A display figure's arm is set by hand at the shoulder and then clamped. This part is the shaft between arm and body. We need four a year.

Datum: the socket's outer face, on the swing axis.
- Inward, the socket is bored 25 H8, 48 mm deep. A clamp grips from 0.5 to 26 mm deep. At 36 mm an M5 screw reaches in to 10 mm from the axis and must keep the arm from sliding out.
- A fixed 8 mm pin stands 5 mm out of the face, 22.5 mm from the axis. It has to end the swing at 40° each way from mid-range.
- Outward, the arm's flat seat is 83 mm away. On one line across the axis, square to the fixed pin at mid-range, it has M8 threads at ±30 mm and 8 mm dowels at ±15 mm, standing 7 mm proud. The screws come from the body's side, on 16 mm washers.

The clamped joint must hold 40 Nm.

It is nearly all round, so I turn it from mild steel in one piece. The journal is 24.96 mm across and 46 mm long, which leaves 2 mm at the socket's end. 40 Nm twists it at 13 MPa.

The keeper's groove is 19 mm across and 6.4 mm wide. It lies deeper than the clamp, so the clamped torque never passes through it.

Outside the socket the shank is 42 mm thick. It would hit the stop pin, so its first 6 mm have a flat, 13.2 mm from the axis. The flat meets the pin at 40° on either side.

The flange is 10 mm thick and 76 mm across, which just covers the washers. They clear the shank by 1 mm. Two M8 at 25 Nm pull with 15.6 kN each, and at a friction of 0.15 they hold 140 Nm at 30 mm. The dowel holes are 8.2 mm, so the dowels only locate and back up the screws.

The part in CadQuery (millimetres):

```python
"""Shoulder stub. The flat on its shank meets the socket's pin at both ends of the swing; the keeper runs in its groove."""

import math
import cadquery as cq

SHOULDER_Y = 297  # where the arm's bone crosses the shoulder axis
SHOULDER_RANGE = (-20, 60)
CLEAR = {3: 3.4, 4: 4.5, 5: 5.5, 6: 6.6, 8: 9, 10: 11, 12: 14}  # clearance holes by thread
DOWEL_D = 8
DOWEL_PLAY = 0.2
KEEPER_GROOVE_W = 6.4
SOCKET_Y = 205
STUB_D, STUB_PLAY, STUB_L, SHANK_D = 25, 0.04, 46, 42
STUB_GROOVE_Z = -36
STUB_GROOVE_D = 19
STOP_R = 22.5
STOP_D = 8
STOP_FLAT_L = 6
FLANGE_D = 76
FLANGE_T = 10
HUB_BOLT_Y = 30
HUB_DOWEL_Y = 15
HUB_DOWEL_DEPTH = 9
HUB_FLAT = 9
STUB_END = SHOULDER_Y - HUB_FLAT - SOCKET_Y
FLANGE_Z = STUB_END - FLANGE_T
LEAD = 0.5  # lead-in chamfer
STUB_R = (STUB_D - STUB_PLAY) / 2
STUB_PROFILE = (
    (0, -STUB_L), (STUB_R - 1, -STUB_L), (STUB_R, 1 - STUB_L), (STUB_R, 0), (SHANK_D / 2, 0), (SHANK_D / 2, FLANGE_Z),
    (FLANGE_D / 2, FLANGE_Z), (FLANGE_D / 2, STUB_END - LEAD), (FLANGE_D / 2 - LEAD, STUB_END), (0, STUB_END),
)


def cos(degrees):
    return math.cos(math.radians(degrees))


def turned(*profile):
    """A turned piece from the (radius, z) corners of its half section."""
    return cq.Workplane("XZ").polyline(profile).close().revolve(360, (0, 0, 0), (0, 1, 0))


def keeper_groove(z, diameter, width):
    """For the tip of an M5 screw."""
    low, high = z - width / 2, z + width / 2
    return turned((diameter / 2, low), (diameter, low), (diameter, high), (diameter / 2, high))


SWING_HALF = (SHOULDER_RANGE[1] - SHOULDER_RANGE[0]) / 2
STOP_FLAT = STOP_R * cos(SWING_HALF) - STOP_D / 2
HUB_BOLTS, HUB_DOWELS = ([(0, -y), (0, y)] for y in (HUB_BOLT_Y, HUB_DOWEL_Y))


def drilled(d, depth):
    """A blind hole down from z = 0, with the drill's point."""
    return turned((0, 0), (d / 2, 0), (d / 2, -depth), (0, -depth - 0.3 * d))


stop_flat = (
    cq.Workplane("XY")
    .box(SHANK_D, SHANK_D, STOP_FLAT_L, centered=(False, True, False))
    .translate((-STOP_FLAT - SHANK_D, 0, 0))
)

stub = (
    turned(*STUB_PROFILE)
    .cut(keeper_groove(STUB_GROOVE_Z, STUB_GROOVE_D, KEEPER_GROOVE_W))
    .cut(stop_flat)
    .copyWorkplane(cq.Workplane("XY", origin=(0, 0, STUB_END)))
    .pushPoints(HUB_BOLTS)
    .hole(CLEAR[8])
)
for x, y in HUB_DOWELS:
    stub = stub.cut(drilled(DOWEL_D + DOWEL_PLAY, HUB_DOWEL_DEPTH).translate((x, y, STUB_END)))

result = stub
```
